Turned by one finger or by two, this knob sets the loudness of a portable radio. Heights are from the top end of the control's shaft.

- Shaft: 6 mm, knurled, with a 1 mm split down its last 8 mm. It turns 300 degrees.
- The control's 8 mm nose ends 10.5 below the datum.
- Cabinet: its gently sloping top lies about 5 above the datum, with a hole 11 across for the shaft.
- Neighbours: a headphone plug up to 12 across, 24 to one side; a 13 mm knob, 31 to the other.
- It should not stand higher than the disc lid, 21 above the datum.
- It is pushed on by hand, with no screw, and must come off again for repair.
- Indoor use; 200,000 a year.

The shaft ends below the cabinet's top, so the knob needs a long stem. It goes down through the 11 mm hole to 10 mm below the shaft's end and is drawn 0.5 mm off the control's nose. It is about 9.2 mm across in the hole, which leaves 0.8 mm all round.

Most of the bore is a 6.16 mm lead-in. Only the top 3.5 mm of the shaft is gripped, in a 5.94 mm seat; the split shaft closes a little and holds by its own spring, so the knob pushes on and pulls off.

The seat ends level with the shaft's end. There the bore narrows to 4.6 mm, and this shoulder, about 0.7 mm wide, lands on the shaft and stops the knob at its right height. If the seat ran even 0.5 mm past the shaft's end, a firm push would take the knob down until its rim rubbed on the cabinet and its stem reached the control's nose.

The cap is 28 mm across, which gives fingers a good radius and leaves 4 mm to the plug. It is a shallow dome, 16 mm above the datum at its top, and its rim is 6 mm above, which clears the sloping cabinet by 0.4 mm at the nearest. A dimple near the edge lets one finger turn it.

ABS suits the push fit and the handling. The cap is hollow with walls of about 2 mm, thinner under the dimple, so most of the face doesn't sink as it cools. The stem's wall, though, is about 2.5 mm where it meets the face, thicker than the face itself, and can leave a ring of sink there. The mould therefore has a fine matt texture on the face to hide it; the model shows the face plain.

The model, in FreeCAD:

```python
"""Volume knob, upright; the top end of the control's shaft is at z = 135."""

import math

import FreeCAD as App
import Part
from FreeCAD import Vector

SHAFT_SEAT = 125
SHAFT_TOP = 135

DRAFT = math.tan(math.radians(0.6))


def fillet_arc(before, corner, after, radius):
    u = (before - corner).normalize()
    v = (after - corner).normalize()
    half = u.getAngle(v) / 2
    setback = radius / math.tan(half)
    middle = corner + (u + v).normalize() * (radius / math.sin(half) - radius)
    return Part.Arc(corner + u * setback, middle, corner + v * setback).toShape()


# radius, height, fillet
profile = [
    (14, 141, 0),
    (13.8, 143, 2),
    (7.5, 150.5, 12),
    (0, 151, 0),
    (0, 149, 0),
    (6.6, 148.5, 10),
    (11.8, 142.6, 0),
    (12, 141, 0),
    (14, 141, 0),
]
points = [Vector(x, 0, z) for x, z, _ in profile]
edges = []
start = points[0]
for i in range(1, len(points)):
    radius = profile[i][2]
    if radius:
        arc = fillet_arc(points[i - 1], points[i], points[i + 1], radius)
        first, last = arc.valueAt(arc.FirstParameter), arc.valueAt(arc.LastParameter)
        edges += [Part.LineSegment(start, first).toShape(), arc]
        start = last
    else:
        edges.append(Part.LineSegment(start, points[i]).toShape())
        start = points[i]

# The mould gives the face a fine matt texture, to hide sink over the stem
knob = Part.Face(Part.Wire(edges)).revolve(Vector(0, 0, 0), Vector(0, 0, 1), 360)

stem_length = 149.2 - SHAFT_SEAT
stem = Part.makeCone(
    9.4 / 2,
    9.4 / 2 - stem_length * DRAFT,
    stem_length,
    Vector(0, 0, 149.2),
    Vector(0, 0, -1),
)
knob = knob.fuse(stem)

lead_in_depth = SHAFT_TOP - 3.5 - SHAFT_SEAT
lead_in = Part.makeCone(
    6.16 / 2,
    6.16 / 2 - lead_in_depth * DRAFT,
    lead_in_depth,
    Vector(0, 0, SHAFT_SEAT),
)
# The seat ends level with the shaft, so that its shoulder stops the knob
seat = Part.makeCylinder(5.94 / 2, 3.5, Vector(0, 0, SHAFT_TOP - 3.5))
knob = knob.cut(lead_in).cut(seat)

bore_depth = 148.5 - SHAFT_TOP
bore = Part.makeCone(
    4.6 / 2,
    4.6 / 2 - bore_depth * DRAFT,
    bore_depth,
    Vector(0, 0, SHAFT_TOP),
)
knob = knob.cut(bore)

knob = knob.cut(Part.makeSphere(5.3, Vector(0, -12.4, 151)))  # finger dimple

result = knob
Part.show(result)
```
